A syringe sits in a metal block at 150 °C, and the unit must come off its carriage by hand. I need the piece between block and carriage, which keeps the heat from the carriage and its magnets. Datum: the carriage's face, at the middle of the block's lower edge.

- Block: 30 mm wide, 92 high, its rear face 5 mm ahead of the carriage, with M3 threads at x ±11, z 32.
- Carriage: magnets 10 mm in diameter, flush with its face at x 0, z 16 and 80; two 3 mm pins at x ±10, z 10, standing out 3 mm.
- Sheet jacket round the block: 34 mm wide inside, held by M2.5 screws from both sides, 2.5 mm ahead of the carriage, at z 49 and 89.

The unit holds on by magnets 10 × 3 mm that face those of the carriage. Piercing pushes it up with 20 N. Make 500 a year.

Metal would carry the heat straight across, so this is phenolic laminate, in a grade rated for 150 °C. Even so, a solid 5 mm piece would pass about 17 W with 100 K across it. I make the plate 3 mm thick and let only three ribs reach the block, with 2 mm of air between them. That cuts what laminate and air conduct to about 6 W.

With heads flush with the rear face, against the carriage, the two steel screws into the block would bridge it, and each could carry up to 5 W more. So I make the countersinks 0.5 mm deeper, which opens them from 6.7 to 7.7 mm, and air parts the heads from the carriage. Through that air each head passes about 0.2 W.

The ribs lie where something needs their depth. The one at z 28 to 36 takes the two countersunk M3 screws into the block. Those at 46 to 52 and 86 to 92 give their ends the full 5 mm for the jacket's M2.5 threads, 8 mm deep.

The magnets sit in 10.1 mm holes right through the plate, against air instead of the block. Two 3.1 mm holes drop over the carriage's pins, which take the 20 N, so the magnets only have to hold the unit back. Outline and holes are milled from behind, then the ribs.

CAD program (CadQuery, mm):

```python
"""Heater back."""

import cadquery as cq

magnet_zs = (20, 84)
holder_pins = (10, 14)
heater_w = 36
heater_h = 92
heater_z = 4
back_t = 3
air_gap = 2
back_ribs = ((32, 40), (50, 56), (90, 96))
jacket_t = 1
jacket_screw = (-2.5, 93)
heater_rear = -back_t - air_gap
band_z = 53
back_screws = (11, 36)
head_sunk = 0.5  # leaves air between the screws' heads and the carriage
PITCH = {2.5: 0.45, 3: 0.5, 4: 0.7, 5: 0.8, 8: 1.25}
CLEAR = {2.5: 2.9, 3: 3.4, 4: 4.5, 5: 5.5}
SIDES = (-1, 1)


def tapped(point, m, depth, spare=3):
    """A blind thread, with its core hole some pitches deeper."""
    core = m - PITCH[m]
    core_depth = depth + spare * PITCH[m]
    return (
        cq.Workplane("XY", origin=point)
        .polyline(
            [
                (0, 0),
                (0, m / 2),
                (-depth, m / 2),
                (-depth, core / 2),
                (-core_depth, core / 2),
                (-core_depth - 0.3 * core, 0),
            ]
        )
        .close()
        .revolve(360, (0, 0), (1, 0))
    )


def countersunk(part, points, m, sunk=0):
    """The screw's head lies below the face by sunk."""
    return part.pushPoints(points).cskHole(CLEAR[m], 2.24 * m + 2 * sunk, 90)


back_half, jacket_screw_zs = heater_w / 2 - jacket_t, (band_z, jacket_screw[1])


def make_heater_back():
    """Its ribs leave air behind the heater, which keeps the heat from the carriage and the magnets; the jacket is screwed to their ends"""
    part = cq.Workplane("XY", origin=(0, -back_t, 0)).box(
        2 * back_half, back_t, heater_h, centered=(True, False, False)
    )
    for z0, z1 in back_ribs:
        part = part.union(
            cq.Workplane("XY", origin=(0, heater_rear, z0 - heater_z)).box(
                2 * back_half, -heater_rear, z1 - z0, centered=(True, False, False)
            )
        )

    # points on the ZX plane are (z, x)
    part = (
        part.copyWorkplane(cq.Workplane("ZX"))
        .pushPoints([(z - heater_z, 0) for z in magnet_zs])
        .hole(10.1)
        .pushPoints([(holder_pins[1] - heater_z, s * holder_pins[0]) for s in SIDES])
        .hole(3.1)
    )
    part = countersunk(part, [(back_screws[1] - heater_z, s * back_screws[0]) for s in SIDES], 3, head_sunk)

    for z in jacket_screw_zs:
        thread = tapped((back_half, jacket_screw[0], z - heater_z), 2.5, 8)
        part = part.cut(thread).cut(thread.mirror("YZ", (0, 0, 0)))
    return part


result = make_heater_back()
```
